Six loose wires, four of AWG22 and two of AWG28, run together through the hollow joints of a prosthetic arm, and twist by up to 108 degrees each way as a joint turns. This part grips the bundle, which gathers to about 3 mm, beside the joint, so that the twist does not reach the crimps. It stands on a flat circuit board or flange with no holes to spare, under a lid 5 mm above. The wires already have their contacts crimped on when they are laid in; the plug housings follow. Sixty are needed a year.

With contacts already crimped on, six wires are hard to thread through a closed ring of this size. The clip is therefore a ring with a slit on top, 0.9 mm wide and flared at its mouth. The wires are pressed through one by one, and the ring closes on the bundle, which cannot leave as a whole.

The bore is 3 mm, to hold the gathered wires snugly, and the wall 0.8 mm, thin enough to spring. The clip is 3 mm long.

There is no hole for a screw, so the lower half is squared off to a flat foot of 4.6 × 3 mm and bonded down. The clip stands 4.6 mm high, 0.4 mm under the lid.

Nylon springs without cracking and is kind to the insulation. Printed from powder, a year's sixty fit in one small batch, and tumbling takes the roughness off the edges.

The part in CadQuery (millimetres):

```python
"""Arm bus clip."""

import cadquery as cq

LEAD = 0.3  # lead-in chamfers
bore, slit, length = 3, 0.9, 3
CLIP_WALL = 0.8
half = bore / 2 + CLIP_WALL


def make_bus_clip():
    """Ends the stretch in which the bus twists. The wires are pressed through its slit one by one, and it closes on their bundle, which runs along x."""
    clip = (
        cq.Workplane("YZ")
        .moveTo(-half, 0)
        .lineTo(-half, -half)
        .lineTo(half, -half)
        .lineTo(half, 0)
        .threePointArc((0, half), (-half, 0))
        .close()
        .moveTo(0, 0)
        .circle(bore / 2)
        .extrude(length / 2, both=True)
    )
    # the slit and its lead-in run out past the top of the clip
    opening = (
        cq.Workplane("YZ")
        .polyline([
            (-slit / 2, 0),
            (slit / 2, 0),
            (slit / 2, half - LEAD),
            (slit / 2 + 2 * LEAD, half + LEAD),
            (-slit / 2 - 2 * LEAD, half + LEAD),
            (-slit / 2, half - LEAD),
        ])
        .close()
        .extrude(length, both=True)
    )
    return clip.cut(opening)


result = make_bus_clip()
```
